A pump rod hangs from a swivelling eye joint, but their threads don't match. This part joins them.

- Datum: the rod's top face, on its axis.
- Below: a 19.05 mm stainless rod, tapped M12 with 28 mm of thread.
- Above: the eye joint, tapped M16 with 28 mm of thread. Its foot is 22 mm across flats.
- Load: 800 N along the axis, reversing with every wave. The eye takes out any bending.
- At the foot of each stroke the joint goes down into a 76 mm bore and may stand 9 mm off its centre.
- It must be tightened and undone with ordinary spanners.
- Salt water and spray.
- One a year.

Two studs back to back, with a spanner hexagon between them, do the job in one piece. I start from 25.4 mm hexagon bar, so the flats come with the stock and the lathe only cuts the two ends. In 316 it matches the rod and needs no coating.

The hexagon is 10 mm high and wider than both the rod and the eye's foot, so each pulls up against a full shoulder. Its corners reach 14.7 mm from the axis. With 9 mm of offset that is 23.7, inside the bore's 38.

Both studs are 24 mm long and can't bottom in 28 mm of thread. A 4 mm relief at each root lets the shoulders seat. The M12 relief is the weakest section, at 9.4 mm diameter: 800 N over 69 mm² is 12 MPa, low enough for endless reversals.

CAD program (CadQuery, mm):

```python
"""Rod adapter."""

import math

import cadquery as cq

PIN_D = 16
ADAPTER_AF, ADAPTER_HEX, STUD_D, STUD_L, RELIEF_W = 25.4, 10, 12, 24, 4
PITCH = {4: 0.7, 5: 0.8, 6: 1, 8: 1.25, 10: 1.5, 12: 1.75, 16: 2, 20: 2.5}


def turned(*profile):
    """A body of revolution about z, from its half section (r, z)."""
    return cq.Workplane("XZ").polyline(profile).close().revolve(360, (0, 0, 0), (0, 1, 0))


def relief_d(d):
    return d - 1.5 * PITCH[d]


def threaded_end(d):
    """Half section of a threaded end above z = 0, from its relief to its tip."""
    r, root, lead = d / 2, relief_d(d) / 2, 0.75 * PITCH[d]
    return [(root, 0), (root, RELIEF_W), (r, RELIEF_W), (r, STUD_L - lead), (r - lead, STUD_L), (0, STUD_L)]


pin = turned((0, 0), *threaded_end(PIN_D)).translate((0, 0, ADAPTER_HEX))
stud = turned((0, 0), *threaded_end(STUD_D)).rotate((0, 0, 0), (1, 0, 0), 180)

result = (
    cq.Workplane("XY")
    .polygon(6, ADAPTER_AF / math.cos(math.pi / 6))
    .extrude(ADAPTER_HEX)
    .union(pin)
    .union(stud)
)
```
